The user's arm sits on this piece, the last gear of a micro servo. From the underside of its teeth, on its axis: a bronze pinion 6 mm away, 9 teeth of module 0.3, 25°, shifted out by 0.3, drives it, with teeth from z -0.2 to 5; a 5 mm bush holds it from z 5 to 7; a 5.1 mm hole lets it out to z 7.6; the arm needs a 4.8 mm spline with 40 teeth, from z 8 to 10.4, and an M2 screw. From below, an angle sensor's knurled 1.2 mm shaft enters to 2.0, and its 0.9 mm tip to 2.6. Stops in the housing, outside radius 3.3 between z 3.2 and 5.1, will be shaped to suit and must end the travel at ±95°. It takes 0.137 N m, 9.1 N sideways at the top and a 50 N push; a pull must end at the bush after 0.1 mm. The room round the teeth is 10 mm across, and 200,000 are needed yearly.

Everything here has to turn as one, so teeth, stop, journal and spline are one piece of brass C360. Most of it is round and comes off the lathe in one holding, the spline as a straight knurl; then it is hobbed, and milled round the lug.

- **Teeth.** There are 31, shifted in by 0.3 and 3 mm wide, which keeps them 0.2 under the stops. They are thinned by only 0.02, since play here reaches the arm undivided.
- **Stop.** A 25° sector of the teeth is left standing up to z 4.9. Its inner corners keep the cutter's 1 mm radius.
- **Bearing.** The journal is 4.985 mm. A 5.7 mm shoulder under the bush ends a pull after 0.1.
- **Neck.** It is 4 mm, where the knurl runs out. At stall it sees about 12 MPa in shear.
- **Sensor.** The socket is 1.2 mm and 2.1 deep for a press fit without play. A 1.1 mm pilot goes on to a flat floor at 2.6, where the shaft's tip takes the push.
- **Screw.** The M2 thread is 4 deep; 2.4 mm of solid metal remains between its drilling and the pilot.

The model, in CadQuery:

```python
"""Output gear, built with the underside of its teeth at z = 0; BUSH_STOP, OUTPUT_Z, THRUST_Z and SPLINE_TOP count from the servo's underside, 19.7 lower."""

import cadquery as cq
from math import acos, cos, pi, radians, sin, tan

TOWER_D = 11.8
BUSH_STOP = 26.7
MODULE = 0.3
OUTPUT_BACKLASH = 0.02
TEETH, PRESSURE_ANGLE, SHIFT, TOPPING = 31, 25, -0.3, 0.03
RUN_PLAY = 0.015  # every journal of the train is f7 in an H7 bore, which keeps the output's backlash under 1.5 degrees
FLOAT = 0.1
GEAR_CHAMFER = 0.1
OUTPUT_Z, OUTPUT_W = 19.7, 3
BUSH_BORE = 5
BUSH_L = 2
JOURNAL_D, THRUST_D = BUSH_BORE - RUN_PLAY, 5.7  # in the bush, and the shoulder that takes a pull on the spline
THRUST_Z = BUSH_STOP - BUSH_L - FLOAT
NECK_D, NECK_L, NECK_CHAMFER = 4, 1.1, 0.15  # run-out under the spline, down to the bush
SPLINE_TOP, SPLINE_L, SPLINE_D, SPLINE_CHAMFER = 30.1, 2.4, 4.8, 0.4  # micro servo spline, 4.8 mm, 40 teeth
SPLINE_TEETH, SPLINE_DEPTH = 40, 0.17  # cut by a straight knurl, which runs out in the neck
ARM_THREAD, ARM_PITCH, ARM_SINK = 2, 0.4, 2.4  # M2 for the arm's screw
ARM_THREAD_L, ARM_DRILL_L = 4, 5.4
SOCKET_D, SOCKET_L = 1.2, 2.1  # reamed H7; the potentiometer's knurled shaft is pressed in
SOCKET_PILOT, SOCKET_DEPTH = 1.1, 2.6  # the shaft's tip stands on the pilot's flat floor
LUG_ANGLE, LUG_CORNER_R = 25, 1  # the stop lug: a sector of three teeth, left standing over the wheel up to the shoulder


def tooth_outline():
    """Involute teeth, the first on +X; each flank is an arc through three points of the involute."""
    alpha, pitch_r = radians(PRESSURE_ANGLE), MODULE * TEETH / 2
    base_r = pitch_r * cos(alpha)
    root_r = MODULE * (TEETH - 2.5 + 2 * SHIFT) / 2
    tip_r = MODULE * (TEETH + 2 + 2 * SHIFT) / 2 - TOPPING
    thickness = MODULE * (pi / 2 + 2 * SHIFT * tan(alpha)) - OUTPUT_BACKLASH
    mid_r = (base_r + tip_r) / 2

    def flank(r, tooth, side):
        roll = acos(min(base_r / r, 1))
        angle = 2 * pi * tooth / TEETH + side * (thickness / (2 * pitch_r) + tan(alpha) - alpha - tan(roll) + roll)
        return r * cos(angle), r * sin(angle)

    outline = cq.Workplane("XY").moveTo(*flank(root_r, 0, -1))
    for k in range(TEETH):
        outline = (
            outline.lineTo(*flank(base_r, k, -1))
            .threePointArc(flank(mid_r, k, -1), flank(tip_r, k, -1))
            .radiusArc(flank(tip_r, k, 1), -tip_r)
            .threePointArc(flank(mid_r, k, 1), flank(base_r, k, 1))
            .lineTo(*flank(root_r, k, 1))
            .radiusArc(flank(root_r, k + 1, -1), -root_r)
        )
    return outline.close()


def polar(radius, angle):
    return radius * cos(radians(angle)), radius * sin(radians(angle))


def lug(height):
    """The output gear's shoulder with the stop lug on +X, and the round corners that the cutter leaves between them."""
    sector = (
        cq.Workplane("XY")
        .polyline([(0, 0), polar(TOWER_D, -LUG_ANGLE / 2), polar(TOWER_D, LUG_ANGLE / 2)])
        .close()
        .extrude(height)
    )
    return (
        cq.Workplane("XY")
        .circle(THRUST_D / 2)
        .extrude(height)
        .union(sector)
        .edges("|Z")
        .edges("<X")
        .fillet(LUG_CORNER_R)
    )


top = SPLINE_TOP - OUTPUT_Z
neck = top - SPLINE_L - NECK_L
shoulder = THRUST_Z - OUTPUT_Z

# spline, chamfered for the arm
knurl = (
    cq.Workplane("XY")
    .polarArray(SPLINE_D / 2, 180 / SPLINE_TEETH, 360, SPLINE_TEETH)
    .polygon(4, 2 * SPLINE_DEPTH)
    .extrude(top)
)
spline = (
    cq.Workplane("XY", origin=(0, 0, top - SPLINE_L))
    .circle(SPLINE_D / 2)
    .extrude(SPLINE_L)
    .faces(">Z")
    .chamfer(SPLINE_CHAMFER)
    .faces("<Z")
    .chamfer(NECK_CHAMFER)
    .cut(knurl)
)

# journal and neck
gear = (
    cq.Workplane("XY")
    .circle(JOURNAL_D / 2)
    .extrude(neck)
    .faces(">Z")
    .chamfer(GEAR_CHAMFER)
    .union(cq.Workplane("XY").circle(NECK_D / 2).extrude(top - SPLINE_L))
    .union(spline)
)

# wheel, and over it the shoulder with the stop lug
gear = gear.union(tooth_outline().extrude(OUTPUT_W)).union(
    tooth_outline().extrude(shoulder).intersect(lug(shoulder))
)

# thread for the arm, and the socket for the potentiometer's shaft
gear = (
    gear.faces(">Z")
    .workplane(origin=(0, 0, 0))
    .cskHole(ARM_THREAD, ARM_SINK, 90, ARM_THREAD_L)
    .faces(">Z")
    .workplane(origin=(0, 0, 0))
    .hole(ARM_THREAD - ARM_PITCH, ARM_DRILL_L)
    .faces("<Z")
    .workplane(origin=(0, 0, 0))
    .cskHole(SOCKET_D, SOCKET_D + 2 * GEAR_CHAMFER, 90, SOCKET_L)
    .faces("<Z")
    .workplane(origin=(0, 0, 0))
    .hole(SOCKET_PILOT, SOCKET_DEPTH)
)

result = gear
```
